Two lengthwise members under a tipping bed join its hinges to the beam that the cylinder lifts. Dimensions run forward from the hinge axis:

- rear tube of the bed: front face at -78 mm;
- floor bearers, 40 mm wide: centred at 292, 692, 1,092, 1,492 and 1,892 mm, undersides 30 mm above the axis;
- lift beam: butts against the member's inner side from 612 to 712 mm;
- hinge sleeve: 41.8 mm outside diameter, 52 mm long, passes through on the axis and is welded in;
- a service prop with a saddle 44 mm wide inside bears on the underside at about 815 mm with up to 8.6 kN;
- two proximity sensors need a flat steel underside.

At lift-off the hinge pushes each member forward with 18 kN and pulls it down with 1.9 kN. The bed's deep side walls can carry the load ahead of the third bearer. Yearly need: 600.

I choose 40 × 60 × 2.5 mm hollow section, standing upright. Its 60 mm height puts the hinge axis at mid-depth under the bearers, so the 18 kN enters squarely. The 40 mm width fits the prop's saddle, and its underside gives the sensors a flat target.

It runs 1,190 mm, from the rear tube to the front face of the third bearer. Going on would add weight where the side walls already do the work.

At the lift beam, 1.9 kN over 612 mm makes 1.16 kN m, about 158 MPa. The thrust adds 18,000 ÷ 459 = 39 MPa. Roughly 200 MPa suits S355, and the bed's frame relieves it further.

The only machining is a 42 mm hole through both walls, 78 mm from the rear end. It leaves 9 mm above and below, and the welded sleeve makes up for what is cut away.

CAD program (build123d, mm):

```python
"""Runner. x points forward from its mid-length and z up; the hinge axis crosses it at x = -517, z = 0."""

from build123d import *

SIDES = (1, -1)  # the +x and -x ends of a tube
LOW = (Align.CENTER, Align.CENTER, Align.MIN)
TUBE = 40
BEARERS = [410 + 400 * k for k in range(5)]
RUNNER_TUBE = (40, 60, 2.5)
RUNNER_END = BEARERS[2] + TUBE / 2
RUNNER_L = RUNNER_END - TUBE
HINGE_Y = 118
HINGE_SLEEVE_D = 42


def tube(section, length, mitred=False):
    """A sawn hollow section along x; a mitred one is longest on its +y side."""
    w, h, wall = section
    with BuildPart() as piece:
        with BuildSketch(Plane.YZ):
            RectangleRounded(w, h, 2 * wall)
            RectangleRounded(w - 2 * wall, h - 2 * wall, wall, mode=Mode.SUBTRACT)
        extrude(amount=length / 2, both=True)
        if mitred:
            for end in SIDES:
                split(bisect_by=Plane((end * (length - w) / 2, 0, 0), z_dir=(-end, 1, 0)))
    return piece.part


RUNNER_HOLES = [((HINGE_Y - TUBE - RUNNER_L / 2, -RUNNER_TUBE[0] / 2, 0), (0, 1, 0), HINGE_SLEEVE_D, RUNNER_TUBE[0])]
blank = tube(RUNNER_TUBE, RUNNER_L)
holes = RUNNER_HOLES

with BuildPart() as piece:
    add(blank)
    for mouth, way, d, depth in holes:
        with Locations(Plane(mouth, z_dir=way)):
            Cylinder(d / 2, depth, align=LOW, mode=Mode.SUBTRACT)

result = piece.part
```
